A bolted joint clamps four busbars of one trunking length to four of the next. This part separates neighbouring poles inside it. Sizes are in mm from the joint's middle.

- Bars: 6 thick at 17 pitch, entering endwise from one side and edgewise from the other. Tips come no nearer the middle than 11.9.
- Between neighbouring bars: this part, with a copper plate 106 x 115 x 3 on each face. Each plate has two 22 holes, which must locate it.
- Bolts: two, 34 above and below the middle, in sleeves of 16 outside diameter.
- An empty slot between facing plates must stay at least 4 open. With a bar in, all the force must pass through the contacts.
- Clamping: 76 kN, shared by two areas of 31 x 107.
- 690 V, 8 kV impulse; at least 14 creepage.
- Height at most 137, in a warm, closed housing.
- 1,200 a year.

Two 3 mm plates in an 11 mm space leave 5 mm for the insulator. It carries about 11 MPa (38 kN over 31 x 107 mm) in a warm joint, where a thermoplastic would creep. I chose BMC, a glass-filled thermoset, compression moulded. The yearly 1,200 justify a mould.

Collars 21.4 mm across and 5.5 mm high locate the plates. In an empty slot two facing collars touch, and 11 less two plates leaves 5 mm open. A 6 mm bar pushes them 1 mm apart, so they carry no clamping force. They also stay 1.2 mm clear of the nearest bar tip.

The body is 126 x 135 mm, 10 mm beyond the plates all round. The path over its edge from plate to plate is about 22 mm. All four edges taper by 1.5 mm over 8 mm on both faces, to lead bars in endwise or edgewise. The 16.6 mm bolt holes and the collars have 1 degree of draft.

The part in OpenSCAD (millimetres):

```openscad
// Inner insulator, lying flat: x runs along the bars, y is up in the joint and z runs along the bolts.

$fn = 96;

BAR_T = 6;
POLE_PITCH = 17;
BOLT_Z = 34;
SPLICE_T = 3;
LEAD_T = 1.5;
INSULATOR_L = 126;
INSULATOR_H = 135;
COLLAR_D = 21.4;
COLLAR_H = 5.5;
NOSE_L = 8;
SLEEVE_HOLE = 16.6;
INSULATOR_T = POLE_PITCH - BAR_T - 2 * SPLICE_T;
DRAFT = 1;
BOTH = [1, -1];

module rounded_plate(l, h, r, t) {
    linear_extrude(height = t, center = true)
        offset(r = r)
            square([l - 2 * r, h - 2 * r], center = true);
}

// Plate with a long, shallow lead around both faces
module plate() {
    hull() {
        rounded_plate(INSULATOR_L, INSULATOR_H, NOSE_L + 1, INSULATOR_T - 2 * LEAD_T);
        rounded_plate(INSULATOR_L - 2 * NOSE_L, INSULATOR_H - 2 * NOSE_L, 1, INSULATOR_T);
    }
}

// Drafted collar, rooted at the middle of the plate
module collar() {
    cylinder(
        h = INSULATOR_T / 2 + COLLAR_H,
        r1 = COLLAR_D / 2 + INSULATOR_T / 2 * tan(DRAFT),
        r2 = COLLAR_D / 2 - COLLAR_H * tan(DRAFT)
    );
}

// Sleeve hole, narrowest at the parting plane and opening both ways
module sleeve_hole() {
    r = SLEEVE_HOLE / 2;
    r_end = r + POLE_PITCH * tan(DRAFT);
    rotate_extrude()
        polygon([
            [0, -POLE_PITCH],
            [r_end, -POLE_PITCH],
            [r, 0],
            [r_end, POLE_PITCH],
            [0, POLE_PITCH]
        ]);
}

difference() {
    union() {
        plate();
        for (s = BOTH)
            translate([0, s * BOLT_Z, 0]) {
                collar();
                mirror([0, 0, 1]) collar();
            }
    }
    for (s = BOTH)
        translate([0, s * BOLT_Z, 0])
            sleeve_hole();
}
```
